Each end of a cover tape spool has a clear flange, 214 mm across and 3 mm thick with a 20.2 mm hole, and this part clamps it against the end face of a 75.8 mm hub. From that face the hub's neck stands out 10 mm, threaded M20 x 1 beyond the first 3 mm; on its outer side the part rubs on a fixed brake ring, felt at one end of the spool and steel at the other, 24 mm across on a 10 mm axle, which is pressed on with about 18 N and drags with an estimated 0.05 N m at up to 20 rpm. A sensor looks through the flange at the last turns of tape, and its light passes 41.7 mm from the axis, so the part must stay inside that; it works dry in an indoor hall, and 120 are needed a year.

The cap is both a nut for the flange and a running face for the brake. Acetal suits both: it slides dry on felt and steel and takes a fine thread. I turn, tap and part it from rod, as 120 a year don't earn a mould.

It is 72 mm across, nearly as wide as the hub, so the flange is held between two broad faces. Its 36 mm radius leaves 5.7 mm to the sensor's light.

The thickness is 8 mm. Over a 3 mm flange the cap ends 11 mm from the hub's face, 1 mm beyond the neck, so the brake ring rubs on the cap and never on the neck's end. Threaded right through, the cap couldn't come nearer to the hub than 3 mm, where the neck's thread ends, and a flange 0.2 mm thinner than its nominal 3 mm would stay 0.2 mm loose. So the cap has a counterbore 20.5 mm across and 2 mm deep on the flange's side, which passes over the plain part of the neck. It leaves 5 mm of thread engaged.

On one end of the spool the drag acts to unscrew the cap. The wide rim lets a hand tighten it well: 10 N on opposite sides gives 10 x 0.072 = 0.72 N m, against 0.05 N m of drag. The rim has 1 mm chamfers.

The part in FreeCAD (millimetres):

```python
"""Cover hub cap."""

import FreeCAD as App
import Part
from FreeCAD import Vector

ORIGIN = Vector(0, 0, 0)
UP = Vector(0, 0, 1)
COVER_CAP = 8
COVER_CAP_D = 72
COVER_NECK = (20, 10)
NECK_RELIEF = (20.5, 2)  # passes over the neck's plain part, so that a thin flange is clamped too


def rod(point, way, d, length, lead):
    """A shaft of diameter d, with a chamfer of lead at both ends."""
    shaft = Part.makeCylinder(d / 2, length, point, way)
    rims = [e for e in shaft.Edges if isinstance(e.Curve, Part.Circle)]
    return shaft.makeChamfer(lead, rims)


def bore(shape, point, way, d, depth):
    return shape.cut(Part.makeCylinder(d / 2, depth, point, way))


part = rod(ORIGIN, UP, COVER_CAP_D, COVER_CAP, lead=1)
part = bore(part, ORIGIN, UP, COVER_NECK[0], COVER_CAP)
part = bore(part, ORIGIN, UP, *NECK_RELIEF)

result = part
Part.show(result)
```
